- Job: turn a servo's third wheel at 4:1, driven by a bell-shaped wheel fixed to this pinion. About 1,000 rpm unloaded.
- Datum: top of the support tower, z = 0.
- Lower support: a nylon bore in the tower, 1.5 mm across and 2.4 mm deep.
- Upper support: a brass bush of 2.02 mm bore, 1.8 mm deep, underside at z = 4.575.
- Bell: its 1.4 mm thick web lies at z = 0.275 to 1.675. Its rim hangs down around the tower and is pushed with 24 N, on the side nearest the third wheel's axis, at z = −3.4.
- Third wheel: 48 teeth, module 0.3, shift −0.4, 9.0 mm away, teeth from z = 2.125 to 4.125.
- Stall torque: 0.17 N m, often reached when an arm is blocked.
- The bell must not tilt.
- Greased; 20,000 pieces a year.

The bell is pushed below the lower support, so a short pinion would tilt. I make pinion and shaft one solid piece, with journals at both ends. A through bore would also leave only about half a millimetre under the teeth.

Twelve teeth with a +0.4 shift give the ratio without undercut. Stall puts 0.17 / 0.0018 = 95 N on a 2 mm face, about 530 MPa at the root with a form factor of 0.3. That needs case-hardened 16MnCr5.

The head journal is 2 mm across and takes most of the load. The foot is 1.48 mm across and 2 mm long, since the tangential forces of mesh and rim cancel there. Their separating forces add up, but leave only about 24 N on it at stall, a third of the head's load. Collars of 3 mm run on the two supports with 0.15 mm of float in all.

The lowest 1.4 mm of the teeth is turned down to 3.9 mm as a toothed seat for the bell. Journals and seat are ground after hardening.

The part in build123d (millimetres):

```python
"""Second pinion. Here z = 0 is the lower end of its teeth, 0.275 above the top of the support tower."""

from math import acos, cos, pi, radians, sin, tan
from build123d import *

SECOND_PINION = (0.3, 12, 0.4)
BACKLASH = 0.01


def tip_d(gear):
    return round(gear[0] * (gear[1] + 2 + 2 * gear[2]), 2)


def root_d(gear):
    return round(gear[0] * (gear[1] - 2.5 + 2 * gear[2]), 2)


PIN_D = 2.0
BREAK = 0.15
BUSH_L = 1.8
PIN_SOCKET_Z = 23.3
END_FLOAT, GEAR_GAP = 0.15, 0.45  # the whole float on each axis, and the room between gears that overlap in plan
THRUST_D, THRUST_H = 3.0, 0.2  # plain collars, on which the pinions' ends run
SMALL_STUB = (3.9, 3.15, 0.02)
FIRST_FACE, SECOND_FACE, THIRD_FACE, OUTPUT_FACE = 1.1, 1.3, 2.0, 3.9
FIRST_Z = PIN_SOCKET_Z + BUSH_L + END_FLOAT / 3
SECOND_Z = FIRST_Z + FIRST_FACE + GEAR_GAP
THIRD_Z = SECOND_Z + SECOND_FACE + GEAR_GAP
THIRD_WHEEL_Z = THIRD_Z + OUTPUT_FACE + GEAR_GAP + 0.1  # the output has end play of its own
OUTER_BUSH_Z = THIRD_WHEEL_Z + THIRD_FACE + GEAR_GAP
BELL_WEB = 1.4
SECOND_PINION_Z = THIRD_WHEEL_Z - GEAR_GAP - BELL_WEB
SECOND_L = OUTER_BUSH_Z - END_FLOAT / 2 - THRUST_H - SECOND_PINION_Z
SHAFT_HEAD_L, SHAFT_FOOT_L, TOWER_BORE = 1.5, 2.0, 1.5
SHAFT_FOOT_D = TOWER_BORE - 0.02
UP = (Align.CENTER, Align.CENTER, Align.MIN)
CUT = Mode.SUBTRACT


def polar(r, angle):
    return r * cos(angle), r * sin(angle)


def prism(sketch, z0, z1, draft=0, mode=Mode.ADD):
    """Extrudes a sketch from z0 to z1, narrowing towards z1."""
    for face in sketch.faces():
        extrude(Pos(0, 0, z0) * face, amount=abs(z1 - z0), dir=(0, 0, 1 if z1 > z0 else -1), taper=draft, mode=mode)


def lead_in(x, y, d, z, way, size=0.2):
    """Chamfers the mouth, at z, of a hole that runs up (way = 1) or down (-1)."""
    with Locations(Location((x, y, z), (0 if way > 0 else 180, 0, 0))):
        Cone(d / 2 + size, d / 2 - size, 2 * size, align=UP, mode=CUT)


def turned(points):
    """Half section (diameter, z) of a round piece, for revolving about z."""
    with BuildSketch(Plane.XZ, mode=Mode.PRIVATE) as sketch:
        with BuildLine():
            Polyline(*[(d / 2, z) for d, z in points], close=True)
        make_face()
    return sketch.sketch


def tooth_outline(gear, tip, root, thin, pressure_angle=20):
    """Involute teeth between two diameters, one of them centred on +x."""
    module, count, shift = gear
    angle, pitch_r = radians(pressure_angle), module * count / 2
    involute = lambda a: tan(a) - a
    thickness = module * (pi / 2 + 2 * shift * tan(angle)) - thin
    half = lambda r: thickness / (2 * pitch_r) + involute(angle) - involute(acos(min(pitch_r * cos(angle) / r, 1)))
    spans, step = 4 if count < 17 else 2, 2 * pi / count  # a small pinion's flank takes two arcs
    flank = [(root + (tip - root) * k / spans) / 2 for k in range(spans + 1)]
    points = []
    for k in range(count):
        points += [*(polar(r, k * step - half(r)) for r in flank), polar(tip / 2, k * step),
                   *(polar(r, k * step + half(r)) for r in flank[::-1]), polar(root / 2, (k + 0.5) * step)]
    with BuildSketch(mode=Mode.PRIVATE) as sketch:
        with BuildLine():
            add([Edge.make_three_point_arc(*arc) for arc in zip(points[::2], points[1::2], [*points[2::2], points[0]])])
        make_face()
    return sketch.sketch


def tooth_gaps(gear, pressure_angle=20, backlash=BACKLASH):
    """The gaps between the teeth of a blank."""
    teeth = tooth_outline(gear, tip_d(gear) + 0.01, root_d(gear), backlash, pressure_angle)
    with BuildSketch(mode=Mode.PRIVATE) as sketch:
        Circle(tip_d(gear) / 2 + 0.3)
        add(teeth, mode=CUT)
    return sketch.sketch


def toothed_blank(gear, length, stub=None, wheel_face=0):
    """Outside of a pinion's teeth (diameter, z) from their lower end up, with the stub for its wheel at the bottom."""
    tip = tip_d(gear)
    foot = [(stub[0] - 2 * BREAK, 0), (stub[0], BREAK), (stub[0], wheel_face), (tip, wheel_face)] if stub else [(tip - 2 * BREAK, 0), (tip, BREAK)]
    return [*foot, (tip, length - BREAK), (tip - 2 * BREAK, length)]


def second_pinion_blank():
    """Foot journal, collar, teeth from z = 0, collar and head journal."""
    foot, head = -THRUST_H - SHAFT_FOOT_L, SECOND_L + THRUST_H + SHAFT_HEAD_L
    return [(SHAFT_FOOT_D - 0.4, foot), (SHAFT_FOOT_D, foot + 0.2), (SHAFT_FOOT_D, -THRUST_H), (THRUST_D, -THRUST_H), (THRUST_D, 0),
            *toothed_blank(SECOND_PINION, SECOND_L, SMALL_STUB, BELL_WEB),
            (THRUST_D, SECOND_L), (THRUST_D, SECOND_L + THRUST_H), (PIN_D, SECOND_L + THRUST_H), (PIN_D, head - BREAK), (PIN_D - 2 * BREAK, head)]


gear = SECOND_PINION
blank = second_pinion_blank()
bore = 0

foot, head = blank[0][1], blank[-1][1]
with BuildPart() as part:
    revolve(turned([(bore, foot), *blank, (bore, head)]), Axis.Z)
    prism(tooth_gaps(gear), foot, head, mode=CUT)
    if bore:
        lead_in(0, 0, bore, foot, 1, BREAK)

result = part.part
```
